- Carries the rotor of a 24 V motor and drives a planetary stage with its front end. Positions in mm from its rear bearing's rear face.
- Rear bearing: bore 5, from 0 to 5. Front bearing: bore 6, from 87.6 to 93.6.
- Commutator: bore 7, from 10.6 to 25.6, fitted from behind.
- Iron pack: bore 8, from 37.6 to 67.6, fitted from behind. A moulded insulator with a 9 mm bore sits against its front. A second one, 11.5 mm long, sits against its rear, clear of the shaft.
- Three planets of 27 teeth, module 0.5, 20°, shift -0.3, stand 9 mm off the axis from 108.7 to 113.7, inside a fixed ring of 63 teeth. The stage must give 8:1.
- A fixed plate at 108 has a 7 mm hole. A carrier turns at 113.8.
- 3,600 rpm, 0.10 N m running, 0.23 N m peak, both ways.
- Yearly need: 10,000.

An 8:1 stage with a 63-tooth ring needs a 9-tooth sun. At 5.8 mm over its tips it is too small to bore and fit, so I cut it on the shaft.

The shaft is turned from tempered 42CrMo4. The sun is hobbed and induction-hardened, and the bearing journals are ground. Profile shift is +0.3, which matches the planets and thickens the small teeth. A 3.5 mm neck, 8 mm long, lies just under the 3.55 mm tooth root, so the hob can run out. At the peak it sees 16 × 0.23 / (π × 0.0035³), about 27 MPa of shear.

Diameters rise from the rear: 5, 7, 8, then a 9 mm collar. Commutator and pack therefore slide on from behind, and each stops on steel. Their seats are 0.02 mm over the bores and knurled to hold the torque. A 7.9 mm lead guides the pack before it grips. The collar also carries the front insulator and stops the front bearing. The sun ends at 113.3, 0.5 mm short of the carrier.

CAD program (build123d, mm):

```python
"""Rotor shaft. The first sun is cut on its nose; the neck behind it lets the hob run out. Pack and commutator each have a knurled seat and a steel shoulder; the knurls are not drawn.
The solid's z = 0 is the rear bearing's rear face. The Z_ stations count from the gearbox's mounting face, 153.6 in front of it."""

import math
from build123d import *

LEAD_IN = 0.3  # chamfer of the shaft's ends and bearing shoulders
PRESS = 0.02
BEARING_GRIP = 0.004  # journals k5
TUBE_L = 88.5
FRONT_RIM, REAR_RIM = 6, 4
ADAPTER_L = 6.5
RING_L = 41
FLANGE_L = 11.5
Z_RING = -FLANGE_L
Z_ADAPTER = Z_RING - RING_L
Z_MOTOR = Z_ADAPTER - ADAPTER_L
Z_TUBE = Z_MOTOR - FRONT_RIM - TUBE_L
Z_REAR = Z_TUBE - REAR_RIM
ROTOR_BEARING = (6, 19, 6, 10.2, 16.4)  # 626 ZZ C3
TAIL_BEARING = (5, 16, 5, 8.5, 13.8)  # 625 ZZ C3
JOURNAL_D = ROTOR_BEARING[0] + BEARING_GRIP
ROTOR_BEARING_W = ROTOR_BEARING[2]
TAIL_JOURNAL_D = TAIL_BEARING[0] + BEARING_GRIP
TAIL_BEARING_W = TAIL_BEARING[2]
ADAPTER_SEAT_L = 7.4
MODULE, PRESSURE_ANGLE, SHIFT = 0.5, 20, 0.3  # suns are shifted out, planets and ring in
SUN1_TEETH = 9
BACKLASH = 0.025  # off each wheel's tooth
ROOT_ROUND = 0.1
PLANET1_W = 5
SIDE_PLAY = 0.1
STRIP = 0.46  # thickness of the fixed plate behind the planets
Z_THRUST = Z_ADAPTER + ADAPTER_SEAT_L - STRIP
Z_PLANET1 = Z_THRUST + STRIP + 2 * SIDE_PLAY
Z_CARRIER1 = Z_PLANET1 + PLANET1_W + SIDE_PLAY
FRONT_LIP = 1
REAR_SHOULDER = 3
WAVE_H = 0.9
LAMINATIONS = 60
LAMINATION_T = 0.5
ROTOR_SHAFT_D, PACK_LEAD_D, COLLAR_D, COLLAR_L = 8, 7.9, 9, 20
STACK_L = LAMINATIONS * LAMINATION_T
INSULATOR_L = 11.5
COMMUTATOR_BORE = 7
COMMUTATOR_L = 15
COMMUTATOR_OFF = INSULATOR_L + 0.5  # behind the pack; it stops on its own shoulder, clear of the rear insulator
PINION_W, NECK_D, NECK_L, NOSE_D = PLANET1_W + 0.5, 3.5, 8, 5.8
Z_ROTOR = Z_REAR + REAR_SHOULDER + WAVE_H
Z_ROTOR_BEARING = Z_MOTOR - FRONT_LIP - ROTOR_BEARING_W
Z_STACK = Z_ROTOR_BEARING - COLLAR_L - STACK_L
Z_COMMUTATOR = Z_STACK - COMMUTATOR_OFF - COMMUTATOR_L
ROTOR_SHAFT_L = Z_CARRIER1 - 0.5 - Z_ROTOR


def polar(r, angle):
    return r * math.cos(math.radians(angle)), r * math.sin(math.radians(angle))


def section(*corners):
    """Half section in the XZ plane through (diameter, z), (diameter, z, chamfer) or (diameter, z, -radius)."""
    with BuildSketch(Plane.XZ, mode=Mode.PRIVATE) as half:
        with BuildLine():
            Polyline([(c[0] / 2, c[1]) for c in corners], close=True)
        make_face()
        for d, z, edge in (c for c in corners if len(c) == 3):
            corner = half.vertices().sort_by_distance((d / 2, z, 0))[0]
            chamfer(corner, edge) if edge > 0 else fillet(corner, -edge)
    return half.sketch


def tip_d(teeth, shift):
    return MODULE * (teeth + 2 + 2 * shift)


def root_d(teeth, shift):
    return MODULE * (teeth - 2.5 + 2 * shift)


def flank(teeth, shift, thinned, inner, outer, steps=4):
    """(radius, half angle) along an involute flank; it is radial inside the base circle."""
    alpha = math.radians(PRESSURE_ANGLE)
    base = MODULE * teeth / 2 * math.cos(alpha)
    at_base = (math.pi / 2 + 2 * shift * math.tan(alpha) - thinned / MODULE) / teeth + math.tan(alpha) - alpha
    first, last = (math.sqrt(max((r / base) ** 2 - 1, 0)) for r in (inner, outer))
    rolls = [first + (last - first) * math.sqrt(k / steps) for k in range(steps + 1)]
    points = [(base * math.hypot(1, t), math.degrees(at_base - t + math.atan(t))) for t in rolls]
    return points if inner >= base else [(inner, math.degrees(at_base)), *points]


def toothed(teeth, shift, thinned, root, tip, rounded=ROOT_ROUND):
    """Outline of a spur gear with a tooth on +x."""
    side, step = flank(teeth, shift, thinned, root / 2 + rounded, tip / 2), 360 / teeth
    radial_foot = side[0][1] == side[1][1]
    with BuildSketch(mode=Mode.PRIVATE) as outline:
        with BuildLine():
            for k in range(teeth):
                left, right = ([polar(r, k * step + way * a) for r, a in side] for way in (-1, 1))
                for points in (left, right):
                    if radial_foot:
                        Line(points[:2])
                    Spline(points[radial_foot:])
                ThreePointArc(left[-1], polar(tip / 2, k * step), right[-1])
                ThreePointArc(right[0], polar(root / 2, (k + 0.5) * step), polar(side[0][0], (k + 1) * step - side[0][1]))
        make_face()
    return outline.sketch


def tooth_gaps(teeth, shift, thinned=BACKLASH):
    """What the hob takes out of a blank."""
    outline = toothed(teeth, shift, thinned, root_d(teeth, shift), tip_d(teeth, shift) + 0.04)
    with BuildSketch(mode=Mode.PRIVATE) as gaps:
        Circle(tip_d(teeth, shift) / 2 + 1)
        add(outline, mode=Mode.SUBTRACT)
    return gaps.sketch


seat, small_seat, collar, tip = ROTOR_SHAFT_D + PRESS, COMMUTATOR_BORE + PRESS, COLLAR_D + PRESS, tip_d(SUN1_TEETH, SHIFT)
pack, step = Z_STACK - Z_ROTOR, Z_COMMUTATOR + COMMUTATOR_L - Z_ROTOR
shoulder, pinion = Z_ROTOR_BEARING - Z_ROTOR, ROTOR_SHAFT_L - PINION_W
nose, neck = shoulder + ROTOR_BEARING_W + 0.5, pinion - NECK_L
gaps = tooth_gaps(SUN1_TEETH, SHIFT)
with BuildPart() as shaft:
    revolve(section((0, 0), (TAIL_JOURNAL_D, 0, LEAD_IN), (TAIL_JOURNAL_D, TAIL_BEARING_W), (small_seat, TAIL_BEARING_W, LEAD_IN), (small_seat, step),
                    (PACK_LEAD_D, step), (PACK_LEAD_D, pack - 1), (seat, pack), (seat, pack + STACK_L),
                    (collar, pack + STACK_L), (collar, shoulder, LEAD_IN), (JOURNAL_D, shoulder), (JOURNAL_D, nose), (NOSE_D, nose + 0.5),
                    (NOSE_D, neck - 2), (NECK_D, neck), (NECK_D, pinion), (tip, pinion), (tip, ROTOR_SHAFT_L, LEAD_IN), (0, ROTOR_SHAFT_L)), Axis.Z)
    extrude(Pos(0, 0, pinion) * gaps, PINION_W, dir=(0, 0, 1), mode=Mode.SUBTRACT)

result = shaft.part
```
